- Stiffens the corner between an upright post and the long foot plate that it stands on.
- Post: 200 mm square tube; the joint is on the middle of one face.
- Foot plate: 25 thick, 370 wide, reaching 662 from that face.
- Guide blocks under the foot plate, 452 from the post, push up or pull down with up to 25 kN together as the bar below them bends.
- On one side a moving part passes through the foot plate; keep within 20 of the post's centreline.
- The load swings at every stroke, 16 a minute.
- 48 a year, welded in a jig.

Without help, the foot plate would see 25 kN × 452 mm / (370 × 25² / 6) = 293 MPa at the post, too much for a load that swings at every stroke. An upright web cures that cheaply.

I cut a near-triangle from 20 mm S355, 622 long and 520 high. At the post the web alone has a modulus of 20 × 520² / 6 = 901,000 mm³, so the same moment gives 13 MPa.

It runs past the guide blocks, where it is still about 170 high, and stops 40 short of the plate's end. Both tips are cut blunt at 30, since a sharp tip would burn away under the weld.

On the centreline it takes up only 10 to each side. It is laser cut, its edges are broken by 0.3, and it is painted after welding.

CAD program (CadQuery, mm):

```python
"""Outer gusset, drawn lying flat: x runs from the post's face along the foot plate, y up the post from the plate's top, and the post's centreline is at z = 10."""

import cadquery as cq

HEAVY = 25
MEDIUM = 20
STOCK = 0.5
EDGE_BREAK = 0.3  # on the cut edges of sheets and plates that are too large to tumble, and on sawn ends that a hand meets
BLOCK_H = 70
CARRIAGE_X = HEAVY + BLOCK_H - 2 * STOCK
POST_X = CARRIAGE_X + HEAVY + BLOCK_H - 2 * STOCK
POST_TUBE = 200
FEED_BLOCK_X = (-35, 865)
FEED_MID = sum(FEED_BLOCK_X) / 2
HEAD_L, GUSSET_H = 1320, (200, 520)


def gusset(reach, height, edge_break):
    return (
        cq.Workplane("XY")
        .polyline([(0, 0), (reach, 0), (reach, 30), (30, height), (0, height)])
        .close()
        .extrude(MEDIUM)
        .faces("|Z")
        .edges()
        .chamfer(edge_break)
    )


def make_outer_gusset():
    return gusset(FEED_MID + HEAD_L / 2 - POST_X - HEAVY - POST_TUBE - 40, GUSSET_H[1], edge_break=EDGE_BREAK)


result = make_outer_gusset()
```
